Five servos in a robot hand each wind one finger's tendon, and each needs a pulley. That makes 100 a year.

The servo turns 180° and gives 1.08 N m at stall. The tendon is 0.8 mm nylon. Closing the finger takes 30 mm of it, and I want at least 6 mm in reserve for stretch and trim. The pull at stall must be 80 N or more.

The pulley goes on a plastic cross horn: four arms, 20 mm across the tips, 5 mm wide and 2 mm thick, on an 8.4 mm hub that reaches toward the servo. Take the horn's outer face as datum. The tendon must run 1.35 mm below it, on the servo's side, and the servo's fixed boss starts 5.5 mm below it. An M3 × 8 screw in the shaft's centre holds everything on; the shaft ends 1.7 mm below the datum. The tendon's end must be anchored in the pulley and be replaceable.

Stroke and pull fix the winding radius between 36/π = 11.5 mm and 1080/80 = 13.5 mm. I choose 12.4 mm to the tendon's centre, so the groove's root is 24 mm across. Half a turn winds 39 mm, and stall gives 87 N. Rims 29 mm across keep the tendon in.

The torque goes through the horn's arms and not through the screw. A cross-shaped pocket, 4.6 mm deep, fits them with 0.2 mm a side and leaves a 1.9 mm web under the screw's head. The pulley is 6.5 mm thick and clears the servo's boss by 0.9 mm.

Between two arms there is a 4 mm seat for the tendon's knot, open at the outer face. A closed eye, 1.2 mm wide, leads from it to the groove and flares at a 1.2 mm radius, so the tendon doesn't bend over an edge. It is printed solid in PLA with 0.1 mm layers, outer face down, so the pocket faces up and needs no support.

CAD program (build123d, mm):

```python
"""Pulley. Z runs along the shaft, away from the servo; the datum, the horn's outer face, lies at z = HORN_TOP = 17.9."""

from build123d import *

FIT = 0.2  # play a side round the horn's arms
M3_CLEAR = 3.4
SERVO_UP = 10
SERVO_BOSS_H = 2.4
SPLINE_H = 3.8
SPLINE_TOP = SERVO_UP + SERVO_BOSS_H + SPLINE_H
HORN_TOP = SPLINE_TOP + 1.7
HORN_HUB = 8.4
CROSS_REACH, CROSS_W = 10, 5
PULLEY_D, PULLEY_T, PULLEY_ROOT, PULLEY_LOW, PULLEY_RIM, PULLEY_FLAT = 29, 6.5, 24, 13.3, 0.6, 1.2
KNOT_SEAT, KNOT_R, KNOT_TURN, EYE_W, EYE_ROUND = 4, 8.4, 45, 1.2, 1.2  # the tendon passes a closed eye and is knotted behind it


def rod(d, start, end):
    start, end = Vector(start), Vector(end)
    return Solid.make_cylinder(d / 2, (end - start).length, Plane(start, z_dir=end - start))


top, mid, rim, root = PULLEY_LOW + PULLEY_T, PULLEY_LOW + PULLEY_T / 2, PULLEY_D / 2, PULLEY_ROOT / 2
flat = PULLEY_FLAT / 2
with BuildPart() as pulley:
    with BuildSketch(Plane.XZ):
        Polygon((M3_CLEAR / 2, PULLEY_LOW), (rim, PULLEY_LOW), (rim, PULLEY_LOW + PULLEY_RIM), (root, mid - flat), (root, mid + flat),
                (rim, top - PULLEY_RIM), (rim, top), (M3_CLEAR / 2, top), align=None)
    revolve(axis=Axis.Z)
    # pocket that keys it to the cross horn
    with BuildSketch(Plane.XY.offset(PULLEY_LOW)):
        Circle(HORN_HUB / 2 + 0.4)
        for turn in (0, 90):
            SlotOverall(2 * (CROSS_REACH + FIT), CROSS_W + 2 * FIT, rotation=turn)
    extrude(amount=HORN_TOP - PULLEY_LOW, mode=Mode.SUBTRACT)
    # a seat for the tendon's knot, and a closed eye from it that rounds out into the groove
    outward = (Align.MIN, Align.CENTER)
    with BuildSketch(Plane.XY.offset(mid - flat).rotated((0, 0, KNOT_TURN))):
        with Locations((root - EYE_ROUND, 0)):
            Rectangle(rim, EYE_W + 2 * EYE_ROUND, align=outward)
            with GridLocations(1, EYE_W + 2 * EYE_ROUND, 1, 2):
                Circle(EYE_ROUND, mode=Mode.SUBTRACT)
        with Locations((KNOT_R, 0)):
            Rectangle(root - EYE_ROUND - KNOT_R, EYE_W, align=outward)
    extrude(amount=PULLEY_FLAT, mode=Mode.SUBTRACT)
    add(Rot(0, 0, KNOT_TURN) * rod(KNOT_SEAT, (KNOT_R, 0, mid - KNOT_SEAT / 2), (KNOT_R, 0, top)), mode=Mode.SUBTRACT)

result = pulley.part
```
